A toy-sized robot runs on chains of identical links. Design that link. Datum: the middle of its width and the axis of its first pin.

- Pin pitch 9.5 mm. Each pin is 1.2 mm thick and 39.5 long under its head, and has a 1.35 mm knurl for the first 2.5 mm. It must grip one link and turn freely in the next.
- Two sprocket discs, 2 mm thick, lie 10 to 12 mm either side of the middle. Their teeth are 3 mm wide at the root and push on the hinge, and the gaps between them are 19.4 mm from the sprocket's axis.
- Wheels: pairs of 38 mm discs, 17 mm apart inside. They must keep the track from running off. Spacers between the discs reach 11.2 mm from the axis, and 13.7 on the sprocket.
- Neighbouring links bend 26 degrees inward.
- Pull 28 N; grip on carpet and hard floors; no lubrication.
- 268,000 a year, left and right alike.

Acetal slides on a dry steel pin and moulds well in thin sections, and this quantity pays for a mould with side cores. The mould parts through both pin axes, and a slide from each side cores the bores. The link is symmetrical about its middle, so it fits either track.

The 40 mm width is split into interleaved knuckles, 3.2 mm across, with 0.2 mm gaps. The gripping bore is 1.25 mm and the free one 1.4. I shift the free bore 0.1 mm back, so that a taut track keeps its 9.5 mm pitch.

Windows from 9.5 to 12.5 mm off the middle admit the teeth, which push on the round knuckles there. Two horns, 5 mm high, run between the wheel discs with 0.3 mm of play at their roots, and stay clear of the spacers.

Toward the floor stand a cleated bar and ribs with pockets between them, which keep the walls thin. Shallow slanted grooves cross the bar.

CAD program (CadQuery, mm):

```python
"""Track link."""

import math
import cadquery as cq

PITCH = 9.5
TRACK_W = 40
KNUCKLE_R, TREAD, CLEAT_W, HINGE_GAP = 1.6, 2.3, 2.2, 0.2
TIGHT_LANE, FREE_LANE, EDGE_LANE, WINDOW_LANE = (6.5, 14), (14.2, 17), (17.2, TRACK_W / 2), (9.5, 12.5)
BAR_W, RAMP_L, RIB_H, RIB_W, RIB_YS = 0.9, 2, 1.4, 0.9, (3.1, 9.05, 12.95)
CHEVRON_YS, CHEVRON, CHEVRON_ANGLE = (2, 5, 8.4, 12.9, 15.6), (1, 0.5), 25
HORN_X, HORN_Y, HORN_H, HORN_BASE, HORN_TIP = 4.4, 7.35, 5, (6.4, 1.7), (4.8, 1)
PIN_D = 1.2
TIGHT_BORE = 1.25
FREE_BORE = 1.4
FREE_BORE_X = PITCH - (FREE_BORE - PIN_D) / 2  # a taut track keeps its pitch


def polar(r, angle, about=(0, 0)):
    return about[0] + r * math.cos(math.radians(angle)), about[1] + r * math.sin(math.radians(angle))


near, far, r = KNUCKLE_R + HINGE_GAP, PITCH - KNUCKLE_R - HINGE_GAP, KNUCKLE_R

# the cleat's flanks leave the knuckle at angle foot and reach the tread at angle brow
lean = math.atan2(r - CLEAT_W / 2, TREAD)
foot = math.degrees(2 * lean)
brow = math.degrees(lean + math.acos(r * math.cos(lean) / TREAD))


def roller(lane):
    """A knuckle with its cleat."""
    return (
        lane.moveTo(*polar(r, foot))
        .lineTo(*polar(TREAD, brow))
        .threePointArc((0, TREAD), polar(TREAD, 180 - brow))
        .lineTo(*polar(r, 180 - foot))
        .threePointArc((0, -r), polar(r, foot))
        .close()
    )


def web(lane):
    """The running face, and the bar that falls into the pockets."""
    corner = (near + BAR_W + 0.4, 0)
    slope = math.degrees(math.atan2(TREAD, -0.4))
    setback = RAMP_L * math.tan(math.radians(180 - slope) / 2)
    return (
        lane.moveTo(near, -r)
        .lineTo(far, -r)
        .lineTo(far, 0)
        .lineTo(corner[0] + setback, 0)
        .tangentArcPoint(polar(setback, slope, corner), relative=False)
        .lineTo(near + BAR_W, TREAD)
        .lineTo(near, TREAD)
        .close()
    )


def tight(lane):
    return (
        lane.moveTo(0, -r)
        .lineTo(near, -r)
        .lineTo(near, TREAD)
        .lineTo(0, TREAD)
        .threePointArc(polar(TREAD, 135 - brow / 2), polar(TREAD, 180 - brow))
        .lineTo(*polar(r, 180 - foot))
        .threePointArc(polar(r, 225), (0, -r))
        .close()
    )


def free(lane):
    hub = (PITCH, 0)
    return (
        lane.moveTo(PITCH, -r)
        .threePointArc(polar(r, -45, hub), polar(r, foot, hub))
        .lineTo(*polar(TREAD, brow, hub))
        .threePointArc((PITCH, TREAD), polar(TREAD, 180 - brow, hub))
        .lineTo(*polar(r, 180 - foot, hub))
        .threePointArc(polar(r, 180 - foot / 2, hub), (PITCH - r, 0))
        .lineTo(far, 0)
        .lineTo(far, -r)
        .close()
    )


def edge(lane):
    return (
        lane.moveTo(0, -r)
        .lineTo(far, -r)
        .lineTo(far, RIB_H)
        .lineTo(near, r)
        .lineTo(0, r)
        .threePointArc((-r, 0), (0, -r))
        .close()
    )


def rib(lane):
    return lane.polyline([(near, 0), (far, 0), (far, RIB_H), (near, RIB_H)]).close()


lanes = [(web, 0, WINDOW_LANE[0]), (web, WINDOW_LANE[1], EDGE_LANE[0]), (edge, *EDGE_LANE),
         (tight, TIGHT_LANE[0], WINDOW_LANE[0]), (roller, *WINDOW_LANE), (tight, WINDOW_LANE[1], TIGHT_LANE[1]),
         (free, 0, TIGHT_LANE[0] - HINGE_GAP), (free, *FREE_LANE), *[(rib, y - RIB_W / 2, y + RIB_W / 2) for y in RIB_YS]]

horn = (
    cq.Workplane("XY", origin=(HORN_X, HORN_Y, -r))
    .rect(*HORN_BASE)
    .workplane(offset=-HORN_H)
    .rect(*HORN_TIP)
    .loft(ruled=True)
    .faces("<Z")
    .edges("|Y")
    .fillet(1)
)

link = None
for profile, start, end in lanes:
    strip = profile(cq.Workplane("XZ", origin=(0, start, 0))).extrude(start - end)
    link = strip if link is None else link.union(strip)
link = link.union(horn)

for y in CHEVRON_YS:
    link = link.cut(
        cq.Workplane("XY")
        .box(PITCH / 2 + 1, *CHEVRON, centered=(True, True, False))
        .rotate((0, 0, 0), (0, 0, 1), CHEVRON_ANGLE)
        .translate((near / 2, y, TREAD - CHEVRON[1]))
    )

for x, bore in ((0, TIGHT_BORE), (FREE_BORE_X, FREE_BORE)):
    link = link.cut(cq.Workplane("XZ", origin=(x, 0, 0)).circle(bore / 2).extrude(TRACK_W / 2, both=True))

result = link.mirror("XZ", union=True)
```
